On the lifting crank of a pond-cleaning robot, one arm on each half of a 60.3 mm cross tube pulls a link that raises the head. The link's pin is held in a 20 mm round boss, to be welded in 93 mm behind and 230 mm above the tube's axis; it pulls forward with up to 2.4 kN, along a line 5.5 mm outboard of the arm's outer face. The arm swings 5° forward and 20° back, under fresh water, between a frame beam that comes within 85 mm of the tube's axis low in front and a cross tube that passes 300 mm from it above, and 40 are made a year.

The pull bends this arm in its own plane and, because the link runs outside it, also twists it. I use a flat 4 mm plate of laser-cut 316 and make it wide, since width helps against both.

Just above the tube it is about 118 mm wide, and the pull acts 200 mm higher: 2,400 × 200 / (4 × 118² / 6) is 52 MPa. The link's line is 7.5 mm from the middle of the plate, so the twist is 18 N m. On the 93 mm of width near the boss, that gives 3 × 18,000 / (93 × 4²) = 36 MPa in shear.

The holes for tube and boss have 0.3 mm of play for welding. At least 13 mm of plate surrounds the tube and 8 mm the boss. The top reaches 268 mm from the tube's axis, inside the 300 mm limit, and the foot clears the beam.

CAD program (CadQuery, mm):

```python
"""Crank upright, in side view: x points forward and y up. The origin lies 43 mm behind and 171 mm below the cross tube's axis, which is at CRANK_PIVOT."""

import cadquery as cq

WELD_PLAY = 0.3
PLATE = 4
CRANK_PIVOT = (43, 171)
CRANK_TUBE_D = 60.3
CRANK_PIN = (-50, 401)
UPRIGHT = [(-74, 421, 16), (-30, 170, 30), (28, 122, 30), (90, 136, 35), (83, 206, 30), (18, 415, 16)]
BOSS_D = 20


def plate(corners):
    """A plate with its outline through corners (x, y, radius)."""
    body = cq.Workplane("XY").polyline([c[:2] for c in corners]).close().extrude(PLATE)
    for x, y, radius in corners:
        if radius:
            corner = cq.selectors.NearestToPointSelector((x, y, PLATE / 2))
            body = body.edges("|Z").edges(corner).fillet(radius)
    return body


bores = (
    cq.Workplane("XY")
    .moveTo(*CRANK_PIVOT)
    .circle((CRANK_TUBE_D + WELD_PLAY) / 2)
    .moveTo(*CRANK_PIN)
    .circle((BOSS_D + WELD_PLAY) / 2)
    .extrude(PLATE)
)

result = plate(UPRIGHT).cut(bores)
```
